Two capacitors and a cable comb need a home in the open nose of a wind tunnel model. They hang between two beams, 50 mm wide with flat tops, that spread apart towards the rear. Measure from the centreline and from the model's nose.

The beams' M8 threads are 230 mm out at station 655 and 254 mm out at station 785, on both sides. Each capacitor weighs 0.62 kg, is 100 mm across and has two M6 threads in its top, 135 mm out, at stations 700 and 760. The comb takes 4.2 mm screws 74 mm out at station 656. Everything hangs below the beams' top face, and the cables that the comb holds run there too; only three thin sensor leads run above it. An arch ends at station 590, and a screw head starts at 818. Allow 5 g for handling. One model, one piece.

The beams' tops are level with each other, so a flat plate across them is enough. It is a trapezium, 208 mm long, 481 mm wide in front and 558 mm behind. Its edges follow the beams and stop 5 mm inside their outer faces. It runs from station 604 to 812, clear of the arch and the screw head.

At 5 g each capacitor pulls with 30 N, about 110 mm from the nearest fixing line. That is 3.3 N m on a section of 208 × 4 mm, or 6 MPa. The 4 mm of 6061-T6 is there for stiffness, and it takes little height from the three sensor leads above.

Every fixing is a plain clearance hole, because the threads are in the beams, the capacitors and the comb. The whole part is one laser cut with 8 mm corner radii, and needs no bend.

CAD program (build123d, mm):

```python
"""Nose shelf. x runs from the centreline, y from the model's nose; the beams' top face lies at z = -3."""

from build123d import *

Z = Vector(0, 0, 1)
SIDES = (1, -1)
CUT = Mode.SUBTRACT
CLEARANCE = {3: 3.4, 4: 4.5, 5: 5.5, 6: 6.6, 8: 9, 10: 11, 12: 13.5, 16: 17.5, 20: 22}
CANARD_Z = 60
LOWER_Z = -38
BULKHEAD_Y = 1195
BLOCK_T = 25
BLOCK_Z = CANARD_Z + LOWER_Z - BLOCK_T
LONGERON_FROM = (190, 440)
LONGERON_TO = (330, BULKHEAD_Y)
SHELF_SCREWS_Y = (655, 785)
NOSE_SHELF_Y = (604, 812)
NOSE_SHELF_T = 4
CAPACITOR_AT = (135, 730)
LOOM_COMB_Y = 656
LOOM_COMB_SCREW_X = 74


def at_z(z):
    return Plane.XY.offset(z)


def outline(corners):
    """A face through corners (u, v) or (u, v, radius)."""
    face = Face(Wire.make_polygon([c[:2] for c in corners]))
    for u, v, radius in (c for c in corners if len(c) == 3):
        face = face.fillet_2d(radius, [face.vertices().sort_by_distance((u, v, 0))[0]])
    return face


def both_sides(half):
    """The corners of one half, then their mirror images."""
    return [*half, *((-c[0], *c[1:]) for c in reversed(half))]


def slab(plane, corners, thickness, mode=Mode.ADD):
    face = corners if isinstance(corners, Face) else outline(corners)
    extrude(plane * face, amount=thickness, dir=plane.z_dir, mode=mode)


def bosses(points, along, diameter, length, mode=Mode.ADD):
    with Locations([Plane(p, z_dir=along) for p in points]):
        Cylinder(diameter / 2, length, align=(Align.CENTER, Align.CENTER, Align.MIN), mode=mode)


def holes(points, along, diameter, depth):
    bosses(points, along, diameter, depth, CUT)


def on_longerons(*stations):
    (x0, y0), (x1, y1) = LONGERON_FROM, LONGERON_TO
    return [(s * (x0 + (x1 - x0) * (y - y0) / (y1 - y0)), y) for s in SIDES for y in stations]


CAPACITOR_SCREWS = [(s * CAPACITOR_AT[0], CAPACITOR_AT[1] + v) for s in SIDES for v in (-30, 30)]

with BuildPart() as shelf:
    slab(at_z(BLOCK_Z), both_sides([(x + 20, y, 8) for x, y in on_longerons(*NOSE_SHELF_Y) if x > 0]), NOSE_SHELF_T)
    holes([(x, y, BLOCK_Z) for x, y in on_longerons(*SHELF_SCREWS_Y)], Z, CLEARANCE[8], NOSE_SHELF_T)
    holes([(x, y, BLOCK_Z) for x, y in CAPACITOR_SCREWS], Z, CLEARANCE[6], NOSE_SHELF_T)
    holes([(s * LOOM_COMB_SCREW_X, LOOM_COMB_Y, BLOCK_Z) for s in SIDES], Z, CLEARANCE[4], NOSE_SHELF_T)

result = shelf.part
```
